The far end of a horizontal lead screw needs a support under a sheet-metal roof. Datum: the screw's axis, at the bearing flange's bearing face.

- Bearing: 7 mm outside, 3 mm wide, with an 8.1 × 0.8 mm flange on the screw's side.
- The roof's underside is 6 mm above the axis. It is 1 mm thick and has two 3.6 mm holes, 13.5 mm to either side of the axis and 2 mm beyond the datum face.
- The screw pushes the flange against the support with up to 10 N.
- The nut on the screw is tightened from beyond the support. Its two screws lie 7.7 mm to either side of the axis, and a 4.2 mm head must pass.
- Other parts move past 7.5 mm below the axis.
- The axis must be adjustable sideways by 0.3 mm at assembly. The roof sets its height, and the nut is tightened to suit.
- Damp air, 4 to 40 °C; 3,000 a year.

This is a small plate hanging from the roof, with three holes through it and a fastening at each end. Moulding makes all of that in one shot, and glass-filled PBT holds the bearing seat's size in damp air.

The plate is 4.4 mm thick at the roof and thins slightly with draft. It ends 5.4 mm below the axis, clear of the moving parts. The bearing presses into a 6.96 mm bore, and a 9 mm flat recess gives its flange a square face. The 10 N thrust therefore goes into the plate and does not rely on the press fit.

Two 4.6 mm holes let the nut's screws and a driver through. About 1.9 mm of wall remains between them and the bearing bore.

Round ears, 6.6 mm across, take 2.9 mm thread-forming screws from above. In the roof's 3.6 mm holes these leave 0.35 mm each way for setting the axis sideways. One slide in the mould forms the bearing seat and both access holes.

The part in CadQuery (millimetres):

```python
"""End block. Carries the right end of the X screw, whose axis is its x. x = 0 lies midway through the plate, 2 mm beyond the datum face, and z points up to the roof. The nut is set on the mounted screw through its two holes."""

import math
import cadquery as cq

DRAFT = 0.6
PRESS = 0.04
LARGE_PILOT = 2.3
SHEET = 1.0
FRAME_H = 146
CEILING = FRAME_H - SHEET
BEARING_D = 7
NUT_EARS = 7.7
ACCESS_D = 4.6
X_SCREW = (52, 139)
END_BLOCK_EARS, END_BLOCK_T = 13.5, 4


def barrels(places, diameter, start, end):
    """Cones that run down from start and narrow toward the end."""
    length = start - end
    cone = cq.Solid.makeCone(
        diameter / 2,
        diameter / 2 - length * math.tan(math.radians(DRAFT)),
        length,
        cq.Vector(0, 0, start),
        cq.Vector(0, 0, -1),
    )
    return cq.Workplane("XY").pushPoints(places).eachpoint(lambda loc: cone.moved(loc))


def pilots(places, diameter, start, end):
    """Deep holes for thread-forming screws, drafted about their size."""
    return barrels(places, diameter + (start - end) * math.tan(math.radians(DRAFT)), start, end)


top, half = CEILING - X_SCREW[1], END_BLOCK_T / 2
ears = [(0, side * END_BLOCK_EARS) for side in (-1, 1)]

block = (
    cq.Workplane(cq.Plane(origin=(0, 0, top), xDir=(1, 0, 0), normal=(0, 0, -1)))
    .rect(END_BLOCK_T + 0.4, 2 * END_BLOCK_EARS)
    .extrude(top + 5.4, taper=DRAFT)
    .union(barrels(ears, 6.6, top, -4.4))
    .cut(pilots(ears, LARGE_PILOT, top, -3.2))
)

# A bore with a lead-in chamfer at its mouth.
bore, lead = (BEARING_D - PRESS) / 2, 0.2
seat = (
    cq.Workplane("XY")
    .polyline([
        (-half - 1, 0),
        (-half - 1, 4.5),
        (-half, 4.5),
        (-half, bore + lead),
        (-half + lead, bore),
        (half + 1, bore),
        (half + 1, 0),
    ])
    .close()
    .revolve(360, (0, 0, 0), (1, 0, 0))
)

access = (
    cq.Workplane("YZ")
    .pushPoints([(side * NUT_EARS, 0) for side in (-1, 1)])
    .circle(ACCESS_D / 2)
    .extrude(half + 1, both=True)
)

result = block.cut(seat).cut(access)
```
